A brittle ring magnet, 19 mm outside, 14 mm inside and 2 mm thick, rides on the piston of an air cylinder and must not rattle when the piston lands at up to 500 mm/s. Beside it, on the same 13.8 mm hub, a gap of 1.2 mm is left to a flat aluminium flange, and this part has to fill that gap under light pressure. The discs on either side are 24.5 mm across in a 25 mm bore, which nothing soft may touch; there is grease, 0 to 60 °C, and a need of 4,000 a year.

The part has to act as a spring in 1.2 mm and withstand grease, so I use NBR sheet, 1.5 thick, die-cut. It is squeezed by 0.3, a fifth, which takes up the tolerances of magnet and hub.

It has the magnet's own outline, 19 by 14, so it supports the whole ring and goes over the hub with 0.1 to spare on each side. The web of 2.5 is wide enough to cut cleanly.

Rubber keeps its volume. If all of the squeezed material moves outward, the outside grows to √(14² + (19² − 14²) × 1.5 / 1.2) = 20.1 mm. Even if its edge bulges further, it stays well inside the 24.5 mm discs and can't rub on the bore.

The model, in OpenSCAD:

```openscad
// Magnet washer.

$fn = 96;

MAGNET_D = 19;
MAGNET_ID = 14;
WASHER_T = 1.5;

eps = 0.01;

difference() {
    cylinder(d = MAGNET_D, h = WASHER_T);
    translate([0, 0, -eps])
        cylinder(d = MAGNET_ID, h = WASHER_T + 2 * eps);
}
```
